Six posts hang a brick gripper below a palletizing robot's tool flange and leave an open cage, so that hoses can get out sideways from a rotary union in the middle. That makes 2,400 posts a year. They stand on a 250 mm circle between two aluminium discs, 290 mm across, whose faces are 100 mm apart. At each post both discs have a 16 mm H7 seat, 3 mm deep; the upper one has an M10 thread in its middle, the lower one a clearance hole. When the robot swings at full speed, the worst-placed post is pulled with about 5 kN, and the joint mustn't open or shift sideways. The whole gripper counts as payload.

A long M10 screw through each post clamps the discs together and does the pulling, while the post only has to take pressure. Tightened to 40 N m, the screw pulls with 22 kN, over four times the 5 kN that tries to open the joint.

So the post is a turned bar of 6061-T6, 32 mm thick, with an 11 mm hole right through. Its shoulders carry the 22 kN at about 40 MPa, which aluminium bears for good. Steel would only weigh more. At 32 mm it also stays inside the discs' rim, and leaves 93 mm between neighbouring posts for the hoses.

A spigot at each end, 15.92 mm across and 2.5 mm long, drops into the discs' seats and sets the post's place. With 0.08 mm of play it can't keep the joint from shifting; friction at the shoulders does that. Where the swing pulls with 5 kN, 17 kN of clamping is left, which at a friction of 0.15 holds 2.5 kN sideways, against some 0.4 kN a post at full swing. Being shorter than the seats are deep, the spigots never bottom: the 100 mm between the shoulders alone sets the gap. Both ends are the same, so a post can't be fitted upside down.

The part in CadQuery (millimetres):

```python
"""Cage post."""

import cadquery as cq

CLEAR = {3: 3.4, 4: 4.5, 5: 5.5, 6: 6.6, 8: 9, 10: 11, 12: 13.5, 16: 17.5, 20: 22}
POST_D = 32
POST_LENGTH = 100
POST_SPIGOT = 16
POST_SUNK = 3
LEAD = 0.3


def make_cage_post():
    spigots = (
        cq.Workplane("XY", origin=(0, 0, 0.5 - POST_SUNK))
        .circle((POST_SPIGOT - 0.08) / 2)
        .extrude(POST_LENGTH + 2 * POST_SUNK - 1)
    )
    return (
        cq.Workplane("XY")
        .circle(POST_D / 2)
        .extrude(POST_LENGTH)
        .faces("<Z or >Z")
        .edges()
        .chamfer(LEAD)
        .union(spigots)
        .faces(">Z")
        .workplane(origin=(0, 0, 0))
        .hole(CLEAR[10])
        .faces("<Z or >Z")
        .edges()
        .chamfer(LEAD)
    )


result = make_cage_post()
```
